The drive sprocket of a tracked mower hangs well outside the hull, and its shaft needs a bearing close behind the sprocket's hub. Design the part that holds that bearing on the hull, 600 a year.

Datum: the outer face of the hull wall, on the shaft's axis. The wall has an 80.4 mm hole and four 9 mm holes on a 95 mm circle, at 45 degrees to the horizontal. Behind them a gearbox offers four M8 threads. Its hollow output takes the shaft's inner end, and its own 80 mm spigot fills the inner 3 mm of the hole, which is 10 mm deep. We use flange bolts with 18 mm heads.

The bearing is a sealed 6206 (62 outside, 16 wide), its outer face 46 mm from the wall. It must locate the shaft both ways. The shaft is up to 36 mm thick inboard of it. A 50 mm hub turns from 48.5 mm outward. Beyond 26 mm from the wall, stay within 80 mm of the axis to miss the track.

Load: 2.5 kN radial at the bearing, in mud and water.

One turned piece does it: a flange on the wall, a tube outward, and the bearing seat at its end. An 80 mm spigot, 4 mm long, places it in the wall's hole, but with 0.2 mm of play all round. That is too coarse for a shaft that also runs in the gearbox: bolted up off centre, the carrier would bend the shaft and overload the bearing. So the bolts stay finger-tight until the shaft and its bearing are in and have lined up carrier and gearbox, and are tightened before the hub goes on. The gearbox's four bolts hold it, so the wall needs no further holes.

The bolt heads set the diameters. They reach from 38.5 to 56.5 mm off the axis, so the tube is 74 mm outside and the flange 114 mm, 8 mm thick.

The 54 mm bore passes the shaft with 9 mm around it and leaves a shoulder behind the bearing. A circlip holds the other side. The mouth runs 5 mm past the bearing, round the hub.

At 38 mm from the wall, 2.5 kN makes 95 N m, only about 3 MPa in the tube. Stiffness comes free, so S355 bar is ample. Seat and spigot are masked when it is coated.

The part in OpenSCAD (millimetres):

```openscad
// Bearing carrier.

$fn = 192;

CLEAR_8 = 9;
HULL_Y = 275;
TRACK_Y = 376;
SPROCKET_T = 15;
HUB_L = 60;
HUB_Y = TRACK_Y + SPROCKET_T / 2 - HUB_L;
GEAR_SPIGOT = 80;
GEAR_PCD = 95;
CARRIER_D = 74;
CARRIER_BORE = 54;
CARRIER_FLANGE_D = 114;
CARRIER_FLANGE_T = 8;
CARRIER_SPIGOT_L = 4;
CARRIER_MOUTH = 5;
OUTER_D = 62;
OUTER_W = 16;
OUTER_GROOVE_D = 65;
OUTER_GROOVE_W = 2.15;
HUB_WASHER_T = 2.5;
OUTER_FACE = HUB_Y - HUB_WASHER_T - HULL_Y;  // the bearing's outer face, from the wall
eps = 0.1;

// Points along an arc from angle a to angle b.
function arc(x, y, r, a, b, n = 12) =
    [for (k = [0 : n]) let (t = a + (b - a) * k / n) [x + r * cos(t), y + r * sin(t)]];

// A round piece about z from its half section (radius, z).
module turned(section) {
    rotate_extrude() polygon(section);
}

CARRIER_L = OUTER_FACE + CARRIER_MOUTH;
CARRIER_SPIGOT = [
    [GEAR_SPIGOT / 2 - 1, -CARRIER_SPIGOT_L],
    [GEAR_SPIGOT / 2, 1 - CARRIER_SPIGOT_L],
    [GEAR_SPIGOT / 2, 0],
    [CARRIER_FLANGE_D / 2, 0]
];
CARRIER_BODY = concat(
    [[CARRIER_FLANGE_D / 2, CARRIER_FLANGE_T - 1],
     [CARRIER_FLANGE_D / 2 - 1, CARRIER_FLANGE_T]],
    arc(CARRIER_D / 2 + 1, CARRIER_FLANGE_T + 1, 1, 270, 180),
    [[CARRIER_D / 2, CARRIER_L - 1],
     [CARRIER_D / 2 - 1, CARRIER_L]]
);
CARRIER_SEAT = [
    [OUTER_D / 2 + 0.6, CARRIER_L],
    [OUTER_D / 2, CARRIER_L - 1],
    [OUTER_D / 2, OUTER_FACE - OUTER_W],
    [CARRIER_BORE / 2, OUTER_FACE - OUTER_W]
];

module carrier() {
    difference() {
        turned(concat(CARRIER_SPIGOT, CARRIER_BODY, CARRIER_SEAT,
                      [[CARRIER_BORE / 2, -CARRIER_SPIGOT_L]]));
        translate([0, 0, OUTER_FACE])
            cylinder(d = OUTER_GROOVE_D, h = OUTER_GROOVE_W);
        for (a = [45 : 90 : 315])
            rotate([0, 0, a])
                translate([GEAR_PCD / 2, 0, -eps])
                    cylinder(d = CLEAR_8, h = CARRIER_FLANGE_T + 2 * eps);
    }
}

carrier();
```
